- Closes the back of a 60 mm square servo motor over its encoder, and carries the signal cable's outlet.
- Datum: the motor bracket's flat rear face and the shaft axis, with y toward the outlet.
- Four M3 × 10 screws enter the bracket on a 28.5 mm radius, at 60° from x and every 90° on.
- Between them lies a 1 mm nitrile gasket with 6.4 mm screw holes, to be squeezed by a fifth.
- The encoder is 43 mm round up to 21.3 mm; its wires reach 26.6 mm. Two feet, within 20° of the x axis, reach a 26.6 mm radius and are 9.8 mm high with their screws.
- The outlet needs a flat seat at y = 30, a 10 mm wire hole 15 mm from the datum with an 11.2 × 0.8 mm bush seat, and M2.5 threads at x = −8.2, 15 mm, and x = 8.2, 5.4 mm.
- Stay inside the 60 mm square, clear of M5 screw heads (8.5 mm) on a 70 mm circle.
- Dust, spray, case near 95 °C. 20,000 a year.

The cover needs a deep pocket, threads in its own wall and stiffness at 95 °C. Die-cast A380 gives all three, and at 20,000 a year it pays for the die. Outside faces have 0.7° of draft and the core 1.1°.

Four round stops, 6 mm across, stand 0.8 mm proud round the screws. They meet the bracket metal to metal and leave the 1 mm gasket squeezed by a fifth, however hard the screws are turned. The screw heads sit in deep wells over 5.3 mm of metal, stops included, which leaves 4.7 mm of an M3 × 10 in the bracket.

The pocket is 26 mm deep, which just takes the wires, under a 2.2 mm end wall. The side walls are about 2.2 mm too, but beside the wire hole they thicken to 6.3 mm. There the M2.5 holes, drilled 5.2 mm deep, stay blind, so no water follows the screws in. The outlet's side is cast with extra stock and milled flat for its gasket. The corners are notched for the M5 heads.

CAD program (CadQuery, mm):

```python
"""Encoder cover.

z = 0 is the cover's rim, 0.8 mm behind the bracket's rear face, and z runs toward the closed end.
LENGTH and the sizes that end in _AT are measured from the motor's mounting face, 95 mm in front of the bracket's rear face.
"""

import math
import cadquery as cq

SIDE = 60
FLAT = 40  # width of each side between the corner flutes
FLUTE_R = 5  # clears the head of an M5 cap screw
EDGE_R = 2
BRACKET_END_AT = 95
LENGTH = 124
STOCK = 0.4  # the outlet's seat is cast 1.5 times this proud at the rim, and milled flat
DRAFT, CORE_DRAFT, BOSS_DRAFT = 0.7, 1.1, 3
CAST_INSET = 0.1  # the cast sides start this far inside the 60 mm square
PAD_W = 30  # flat seat for the outlet
TIE_HOLE = 3.4
COVER_GAP = 0.8
COVER_STOP_D = 6
COVER_AT = BRACKET_END_AT + COVER_GAP
COVER_L, COVER_WALL, COVER_EDGE_R, COVER_PAD_L = LENGTH - COVER_AT, 2.2, 1.5, 24
COVER_SCREW_R, COVER_ANGLE, COVER_GRIP, COVER_WELL = 28.5, 60, 4.5, 6.8
LEAD_WAY_D, BUSH_SEAT = 10, (11.2, 0.8)
COVER_ROOM = [(27.7, 17.5, 1.5), (9.2, 19.4, 5), (9.2, 27.7, 1.5)]  # a quarter, round one screw well
COVER_RIBS = [(9.2, 19.4, 3), (9.2, 23.7, 1), (5.5, 23.7, 1), (5.5, 27.7, 1), (-5.5, 27.7, 1), (-5.5, 23.7, 1), (-11, 23.7, 1), (-11, 27.7, 1)]  # keep the outlet's threads blind
FEEDBACK_AT = 110
FEEDBACK_SCREWS = [(8.2, 0), (-8.2, -9.6)]
OUTLET_TAP, OUTLET_DRILL = 4.5, 5.2  # M2.5


def polar(r, angle):
    return r * math.cos(math.radians(angle)), r * math.sin(math.radians(angle))


def turn(point, angle):
    c, s = polar(1, angle)
    return (point[0] * c - point[1] * s, point[0] * s + point[1] * c, *point[2:])


def pattern(points, count):
    return [turn(p, 360 * i / count) for i in range(count) for p in points]


def circle_of(r, angle, count):
    return pattern([polar(r, angle)], count)


def outline(corners):
    """A polygon of (x, y) and (x, y, corner radius)."""
    face = cq.Face.makeFromWires(cq.Wire.makePolygon([cq.Vector(c[0], c[1], 0) for c in corners], close=True))
    for radius in sorted({c[2] for c in corners if len(c) > 2}):
        spots = [c for c in corners if c[2:] == (radius,)]
        face = face.fillet2D(radius, [v for v in face.Vertices() if any(math.dist(v.toTuple()[:2], c[:2]) < 1e-4 for c in spots)])
    return cq.Workplane("XY").add(face.outerWire()).toPending()


def body_corners(inset=0):
    side, flat = SIDE / 2 - inset, FLAT / 2 - inset
    return pattern([(side, flat, EDGE_R), (flat, flat, FLUTE_R + inset), (flat, side, EDGE_R)], 4)


def slope(depth, angle):
    return depth * math.tan(math.radians(angle))


def revolved(corners):
    """Half a section in (radius, z), revolved about z."""
    return cq.Workplane("XZ").polyline(corners).close().revolve(360, (0, 0, 0), (0, 1, 0)).val()


def bores(spots, d, z0, z1, taper=0):
    """Holes or pins along z, of diameter d at z0."""
    pin = revolved([(0, z0), (d / 2, z0), (d / 2 - slope(abs(z1 - z0), taper), z1), (0, z1)])
    return cq.Workplane("XY").pushPoints(spots).eachpoint(lambda loc: pin.moved(loc), True)


COVER_SPOTS = circle_of(COVER_SCREW_R, COVER_ANGLE, 4)
LEAD_WAY_L = 6  # through the cover's wall


def outlet_pad():
    """Stock for the flat seat of an outlet."""
    return outline([(-PAD_W / 2, SIDE / 2 - 2), (PAD_W / 2, SIDE / 2 - 2), (PAD_W / 2, SIDE / 2 + 1.5 * STOCK), (-PAD_W / 2, SIDE / 2 + 1.5 * STOCK)])


def lead_way(z):
    """The hole under the feedback outlet, with a seat for the bush's rim."""
    top = cq.Workplane("XZ", origin=(0, SIDE / 2, z))
    seat_d, seat_depth = BUSH_SEAT
    return top.circle(LEAD_WAY_D / 2).extrude(LEAD_WAY_L).union(top.circle(seat_d / 2).extrude(seat_depth))


def outlet_threads(spots):
    """Blind, so that no water follows the screws in."""
    d, tap_d = 2.5, 2.05
    hole = revolved([(0, 0), (d / 2, 0), (d / 2, OUTLET_TAP), (tap_d / 2, OUTLET_TAP), (tap_d / 2, OUTLET_DRILL),
                     (0, OUTLET_DRILL + slope(tap_d / 2, 20))])
    return cq.Workplane("XZ", origin=(0, SIDE / 2, 0)).pushPoints(spots).eachpoint(lambda loc: hole.moved(loc), True)


def face_pad(length):
    """What the face mill takes off the outlet's seat."""
    return cq.Workplane("XY").box(SIDE, 2, length + 2, centered=False).translate((-SIDE / 2, SIDE / 2, -1))


FEEDBACK_TAPS = [(-x, FEEDBACK_AT + y - COVER_AT) for x, y in FEEDBACK_SCREWS]


def cover_room():
    corners = pattern(COVER_ROOM, 4)
    return (
        outline(corners[:1] + COVER_RIBS + corners[3:])
        .extrude(COVER_L - COVER_WALL, taper=CORE_DRAFT)
        .faces(">Z").edges().fillet(0.8)
    )


def cover_casting():
    return (
        outline(body_corners(CAST_INSET))
        .extrude(COVER_L, taper=DRAFT)
        .faces(">Z").edges().fillet(COVER_EDGE_R)
        .union(outlet_pad().extrude(COVER_PAD_L, taper=DRAFT))
        .cut(cover_room())
        .union(bores(COVER_SPOTS, COVER_STOP_D, 0, -COVER_GAP, BOSS_DRAFT))
        .cut(bores(COVER_SPOTS, COVER_WELL, COVER_L, COVER_GRIP, CORE_DRAFT))
    )


result = (
    cover_casting()
    .cut(face_pad(COVER_L))
    .cut(bores(COVER_SPOTS, TIE_HOLE, -COVER_GAP, COVER_GRIP))
    .cut(outlet_threads(FEEDBACK_TAPS))
    .cut(lead_way(FEEDBACK_AT - COVER_AT))
)
```
